Inside a robot's hub motor the wound stator stands still on a fixed axle. We need the piece between them; it passes on 12 N m at peak. The yearly number is 800.

Measure z along the axle from the stator's middle. The axle's seat is 22 mm, from a shoulder at z −6 to a circlip at z 10, with a 6 mm key standing 2.5 mm proud. The stator has a 60 mm bore from z −12 to 12 and is bonded on. Opposite the key it has a keyway for a 3 mm pin standing 1.4 mm out, since its angle to the sensors matters.

A sensor board lies at z −17.5, facing the stator, on two M3 screws at radius 26.5, 40 degrees either side of the pin. Windings reach z −16.5 and in to radius 33. Their leads run inward on the key's side, to an axle slot 9 mm wide at z −22 to −7.

Key, pin and board fix the angles; everything else is round. So I turn it from 6061 and add the slots and holes after.

It is a 7 mm ring round a 16 mm web that fills the axle's seat from shoulder to circlip. On the key, 12 N m at 11 mm radius is 1,090 N. Over 8 × 2.5 mm of flat key side that makes 55 MPa. The bond sees only 400 N over 4,500 mm², about 0.1 MPa.

A flange 2 mm higher than the seat stops the stator at z −12. It passes inside the windings and runs on to z −17.5, so the board sits 1 mm clear of the coils. The M3 threads start in that flange and run on into the ring.

The pin's hole is drilled inward from the seat, 8 mm deep, through the ring into the web. A 9 mm notch on the key's side lets the leads through to the axle. Six 6 mm holes pierce the web.

The model, in CadQuery:

```python
"""Stator carrier. Keyed to the axle; the stator is bonded on it against the flange, clocked by a pin"""

import math
import cadquery as cq

PITCH = {2.5: 0.45, 3: 0.5, 4: 0.7, 5: 0.8, 6: 1, 15: 1}
RUN_OUT = 3  # pitches drilled beyond a blind thread
LEAD = 0.5  # lead-in chamfers
DOWEL_TIGHT = 0.02
STATOR_R = 50
STATOR_BORE = 60
STACK_HALF = 12
CARRIER_RIM_R, CARRIER_END, CARRIER_HUB = 23, -17.5, (-6, 10)
CARRIER_HOLES, CARRIER_HOLE_R, CARRIER_HOLE_D = 6, 19.5, 6
STATOR_PIN = (3, 8, 1.4)  # clocks the stator to the Hall board: across, long, standing out of the carrier
SEAT_D = 22
LEAD_SLOT = (9, 15, -14.5)  # wide, long, middle
LEAD_NOTCH_Z = -8  # floor of the notch in the carrier
KEY = (6, 14, 3.5, 2.8)  # DIN 6885: wide, long, deep in the shaft, deep in the hub
HALL_SCREW_R = 26.5
HALL_SCREW_AT = 40
HALL_THREAD = 8


def drill(plane, places, d, depth):
    """Cutters for round holes, running along the normal of the plane."""
    return plane.pushPoints(places).circle(d / 2).extrude(depth)


def tap(plane, places, d, depth):
    thread = drill(plane, places, d, depth)
    core = drill(plane, places, d - PITCH[d], depth + RUN_OUT * PITCH[d])
    return thread.union(core)


CARRIER_R = STATOR_BORE / 2 - 0.025
CARRIER_FACE = CARRIER_HUB[1]
CARRIER_OUTSIDE = [(CARRIER_R - LEAD, STACK_HALF), (CARRIER_R, STACK_HALF - LEAD), (CARRIER_R, -STACK_HALF), (CARRIER_R + 2, -STACK_HALF), (CARRIER_R + 2, CARRIER_END)]
CARRIER_FRONT = [(CARRIER_RIM_R, STACK_HALF), (CARRIER_RIM_R, CARRIER_FACE), (SEAT_D / 2 + LEAD, CARRIER_FACE), (SEAT_D / 2, CARRIER_FACE - LEAD)]
CARRIER_BACK = [(CARRIER_RIM_R, CARRIER_END), (CARRIER_RIM_R, CARRIER_HUB[0]), (SEAT_D / 2 + LEAD, CARRIER_HUB[0]), (SEAT_D / 2, CARRIER_HUB[0] + LEAD)]
STATOR_PIN_SEAT = (STATOR_PIN[0] - DOWEL_TIGHT, STATOR_PIN[1])
HALL_SCREWS = [(HALL_SCREW_R * math.cos(a), HALL_SCREW_R * math.sin(a)) for a in (math.radians(180 + s * HALL_SCREW_AT) for s in (1, -1))]

carrier = (
    cq.Workplane("XZ")
    .polyline(CARRIER_OUTSIDE + CARRIER_BACK + CARRIER_FRONT[::-1])
    .close()
    .revolve(360, (0, 0, 0), (0, 1, 0))
)

windows = (
    cq.Workplane("XY", origin=(0, 0, CARRIER_HUB[0]))
    .polarArray(CARRIER_HOLE_R, 30, 360, CARRIER_HOLES)
    .circle(CARRIER_HOLE_D / 2)
    .extrude(CARRIER_FACE - CARRIER_HUB[0])
)
keyway = cq.Workplane("XY").box(SEAT_D / 2 + KEY[3], KEY[0], 2 * STACK_HALF, centered=(False, True, True))
# a way for the phase leads
notch = cq.Workplane("XY", origin=(0, 0, LEAD_NOTCH_Z - STACK_HALF)).box(
    STATOR_R, LEAD_SLOT[0], STACK_HALF, centered=(False, True, False)
)
hall_threads = tap(cq.Workplane("XY", origin=(0, 0, CARRIER_END)), HALL_SCREWS, 3, HALL_THREAD)
pin_seat = drill(cq.Workplane("YZ", origin=(-CARRIER_R, 0, 0)), [(0, 0)], *STATOR_PIN_SEAT)

result = carrier.cut(windows).cut(keyway).cut(notch).cut(hall_threads).cut(pin_seat)
```
